- Covers the cable side of a robot's upper arm against fingers and knocks. Indoor use, IP30.
- Datum: the arm's middle plane and shoulder axis; heights run toward the elbow axis at 290 mm.
- The arm's side face lies 74 mm out. Its outline has end radii of 65 and 59 mm, a straight front and a hollow back.
- Four posts with M3 threads end 86 mm out, at ±44 mm, heights 53 and 253.
- Round the shoulder axis, a cable drum 98 mm across reaches 107.5 mm out. A motor with plugs, 84 mm across, reaches 128 mm out and turns relative to the cover.
- Leads slope from 105 mm out at height 54 to 87 mm out at height 121.
- 100 covers a year.

This is a large, thin shell, open at the back and 414 mm long. Thermoformed ABS suits that at 100 a year, with one simple forming tool. The nominal wall is 2.5 mm, but forming stretches the sheet to about 1.7 times its area. A 2.5 mm sheet would end at 1.5 mm on average, and thinner on the drum's side; so the shell needs a 4 mm sheet, which ends at about 2.3 mm, drawn over a male tool that keeps the inside to size.

The flat part rests on the posts at 86 mm, so its outside lies at 88.5. Its edge stops 0.6 mm short of the arm's face and leaves an even seam.

Only what stands higher gets a bulge. A round drum reaches 141 mm out and leaves 10 mm behind the motor's tail; it also clears the cable drum's rim by about 2 mm. A ridge slopes down from it over the leads and ends 99 mm out at height 155, past the point where they dip toward the arm.

Every wall slopes so that the shell leaves its tool: 4° on the rim, 3° on the drum and ridge. Outer edges have radii of 5 mm or more.

The sheet can't follow a sharp root, and a knock could start a crack there. So drum and ridge share one outline, with radii of 12 mm where they join, and rise from the shell in a single root. Its radius is 5 mm on the tool, which leaves 2.5 mm outside. Much more wouldn't fit: below the drum the flat is only 3 mm wide, and the root takes 2.4 mm of it. The four screw holes are drilled afterwards.

The model, in FreeCAD:

```python
"""Near arm cover."""

import math
import FreeCAD as App
import Part
from FreeCAD import Vector

UPPER_ARM = 290
CLEAR = {3: 3.4, 4: 4.5, 5: 5.5, 6: 6.6, 10: 11}
ARM_R, ARM_TIP_R, ARM_WAIST = 65, 59, (-52, 150)
ARM_OUT = 74
COVER_Y, COVER_WALL, COVER_EDGE, SEAM = 88.5, 2.5, 7, 0.6
DRUM_R, DRUM_Y = 51, 141
RIDGE_W, RIDGE_Y, RIDGE_Z = 52, 99, (64, 155)  # width; how far out it ends; the heights where it starts to fall and where it ends
NECK_R, ROOT_R = 12, 2.5  # outside radii where the ridge joins the drum, and where both rise from the shell; the tool's are larger by the wall


def line(y, a, b):
    return Part.LineSegment(Vector(a[0], y, a[1]), Vector(b[0], y, b[1])).toShape()


def arc(y, a, mid, b):
    return Part.Arc(*[Vector(x, y, z) for x, z in (a, mid, b)]).toShape()


def prism(outline, y0, y1, wall, taper):
    """A side view drawn out from y0 to y1; a taper narrows it on the way."""
    narrowed = wall + abs(y1 - y0) * math.tan(math.radians(taper))
    return Part.makeLoft([Part.Wire(outline(y0, wall)), Part.Wire(outline(y1, narrowed))], True, True)


def edges_at(solid, y):
    return [e for e in solid.Edges if abs(e.CenterOfMass.y - y) < 1e-3]


def in_bulge(edge):
    """Whether an edge of the flat part belongs to the drum and ridge, not to the arm's outline."""
    box = edge.BoundBox
    return box.XMax < DRUM_R + 5 and box.ZMax < RIDGE_Z[1] + 1


def grid(us, vs):
    return tuple((u, v) for u in us for v in vs)


COVER_POSTS = grid((-44, 44), (53, 253))


def arm_outline(y, wall):
    """Straight in front, hollowed behind."""
    r, tip_r = ARM_R - wall, ARM_TIP_R - wall
    lean = math.asin((ARM_R - ARM_TIP_R) / UPPER_ARM)
    bottom = (r * math.cos(lean), r * math.sin(lean))
    top = (tip_r * math.cos(lean), UPPER_ARM + tip_r * math.sin(lean))
    back = (ARM_WAIST[0] ** 2 + ARM_WAIST[1] ** 2 - ARM_R ** 2) / (2 * (ARM_R + ARM_WAIST[0]))
    a, b = ARM_R + back, ARM_TIP_R + back
    z = (a * a - b * b + UPPER_ARM ** 2) / (2 * UPPER_ARM)
    x = -math.sqrt(a * a - z * z)
    low, high = (x * r / a, z * r / a), (x * tip_r / b, UPPER_ARM + (z - UPPER_ARM) * tip_r / b)
    return [
        line(y, bottom, top),
        arc(y, top, (0, UPPER_ARM + tip_r), high),
        arc(y, high, (x + back + wall, z), low),
        arc(y, low, (0, -r), bottom),
    ]


def bulge_outline(y, wall):
    """Drum and ridge in one smooth outline, so that they have a single root."""
    r, half, neck = DRUM_R + 4 - wall, RIDGE_W / 2 + 1 - wall, NECK_R + wall
    end, join = RIDGE_Z[1] - wall - half, math.sqrt((r + neck) ** 2 - (half + neck) ** 2)
    x, z = (half + neck) * r / (r + neck), join * r / (r + neck)
    turn = math.atan2(join, half + neck) / 2
    mid_x, mid_z = half + neck - neck * math.cos(turn), join - neck * math.sin(turn)
    return [
        arc(y, (-x, z), (0, -r), (x, z)),
        arc(y, (x, z), (mid_x, mid_z), (half, join)),
        line(y, (half, join), (half, end)),
        arc(y, (half, end), (0, end + half), (-half, end)),
        line(y, (-half, end), (-half, join)),
        arc(y, (-half, join), (-mid_x, mid_z), (-x, z)),
    ]


def arm_cover_body(way, wall=0):
    """The outside of an upper arm cover on the side way; with wall, its inside."""
    top = way * (COVER_Y - wall)
    body = prism(arm_outline, way * (ARM_OUT + SEAM), top, wall, 4)

    # the drum over the motor, and the ridge that slopes down from it over the leads
    drum_top = way * (DRUM_Y - wall)
    bulge = prism(bulge_outline, way * (ARM_OUT + 4), drum_top, wall, 3)
    slope = Vector(0, -way * (DRUM_Y - RIDGE_Y), RIDGE_Z[1] - RIDGE_Z[0]).normalize()
    inward = Vector(0, -way * slope.z, way * slope.y)
    start = Vector(-RIDGE_W, way * DRUM_Y, RIDGE_Z[0]) + inward * wall
    a, b = start - slope * 20, start + slope * 150
    above = Part.Face(Part.makePolygon([a, b, b - inward * 100, a - inward * 100, a]))
    bulge = bulge.cut(above.extrude(Vector(2 * RIDGE_W, 0, 0)))

    solid = body.fuse(bulge).removeSplitter().Solids[0]
    crown = [e for e in edges_at(solid, top) if not in_bulge(e)]
    solid = solid.makeFillet(COVER_EDGE - wall, crown)
    crest = max(edges_at(solid, drum_top), key=lambda e: e.CenterOfMass.z)
    solid = solid.makeFillet(20 - wall, [crest])  # where the ridge starts to fall
    rim = min(edges_at(solid, drum_top), key=lambda e: e.CenterOfMass.z)
    solid = solid.makeFillet(5 - wall, [rim])  # runs on round the whole rim
    roots = [e for e in edges_at(solid, top) if in_bulge(e)]  # where the bulge rises from the flat part
    return solid.makeFillet(ROOT_R + wall, roots)


way = -1

cover = arm_cover_body(way).cut(arm_cover_body(way, COVER_WALL))
for x, z in COVER_POSTS:
    cover = cover.cut(Part.makeCylinder(CLEAR[3] / 2, COVER_WALL + 0.7, Vector(x, way * (COVER_Y + 0.5), z), Vector(0, -way, 0)))

result = cover.Solids[0]
Part.show(result)
```
